In a motorised arm splint, this piece ties the upper-arm cradle to the stand and to the drive. Take the middle of the elbow axis as datum, with x across, y toward the shoulder and z up toward the arm. Two 14 mm steel tubes run along y at x = ±77, z = 0, plain from y = 26 onward. From below come a 16 mm square bar at x = 44 and two 4 mm lugs with inner faces at x = ±25, all meeting this piece round y = 9, z = -77. The lugs hold a drive nut at y = -67, z = -114, which pushes or pulls with up to 735 N. The padded trough between the tubes reaches down to z = -48. A label is riveted on at x = 80 (3 mm rivet at y = 28, z = -37), and two M3 screws hold a dial at x = -80 (y = 40.6, z = -20 and y = 27.8, z = -43). 300 a year.

One U of flat steel reaches both tubes, passes under the trough and gives bar and lugs a common face. It is laser-cut from 6 mm S355 as a 22 mm strip and bent twice, which needs no special tool at 300 a year. Bar, lugs and tubes are then welded to it.

The U leans 29 degrees toward the shoulder. Its base lies at y = 9, where the lugs start, while its arms meet the tubes between about y = 35 and 60, clear of the hinge ends. The arms are cut off level at z = -7, so they butt under the tubes. The base stays below z = -66, clear of the trough.

The nut's force acts well off the base and twists it. An estimate puts the worst stress at 225 MPa with 735 N, against a yield of 355 MPa. A strain-gauge test should confirm it.

The bends have a 10 mm inside radius. One arm has a 3.2 mm rivet hole, the other two M3 threads through its full 6 mm.

The model, in CadQuery:

```python
"""Yoke. In the upper cradle's place; its arms end under the side tubes."""

from math import cos, radians, sin, tan
import cadquery as cq

SIDE = 77
TUBE_D = 14
YOKE_AT, YOKE_LEAN, YOKE_R = (9, -77), 29, 10
YOKE_W, YOKE_T = 22, 6
PLATE_X, RIVET_HOLE, RIVET_Z, RIVET_YS = SIDE + YOKE_T / 2, 3.2, -37, (28, 171)
DIAL_SCREW_ZS = (-20, -43)


def yoke_y(z):
    return YOKE_AT[0] + (z - YOKE_AT[1]) * tan(radians(YOKE_LEAN))


plane = cq.Plane(
    origin=(0, *YOKE_AT),
    xDir=(1, 0, 0),
    normal=(0, -cos(radians(YOKE_LEAN)), sin(radians(YOKE_LEAN))),
)
inside_x = PLATE_X - YOKE_T
outer_r = YOKE_R + YOKE_T

# The bent strip
part = (
    cq.Workplane(plane)
    .moveTo(-PLATE_X, 100)
    .lineTo(-PLATE_X, outer_r)
    .tangentArcPoint((outer_r, -outer_r))
    .lineTo(PLATE_X - outer_r, 0)
    .tangentArcPoint((outer_r, outer_r))
    .lineTo(PLATE_X, 100)
    .lineTo(inside_x, 100)
    .lineTo(inside_x, outer_r)
    .tangentArcPoint((-YOKE_R, -YOKE_R))
    .lineTo(-inside_x + YOKE_R, YOKE_T)
    .tangentArcPoint((-YOKE_R, YOKE_R))
    .lineTo(-inside_x, 100)
    .close()
    .extrude(YOKE_W / 2, both=True)
)

# The arms end level, under the side tubes
part = part.cut(
    cq.Workplane("XY", origin=(0, 0, -TUBE_D / 2)).box(200, 200, 50, centered=(True, True, False))
)

# Rivet hole in one arm, dial screw holes in the other
rivet_hole = (
    cq.Workplane("YZ", origin=(inside_x, 0, 0))
    .moveTo(RIVET_YS[0], RIVET_Z)
    .circle(RIVET_HOLE / 2)
    .extrude(YOKE_T)
)
dial_holes = (
    cq.Workplane("YZ", origin=(-PLATE_X, 0, 0))
    .pushPoints([(yoke_y(z), z) for z in DIAL_SCREW_ZS])
    .circle(3 / 2)
    .extrude(YOKE_T)
)

result = part.cut(rivet_hole).cut(dial_holes)
```
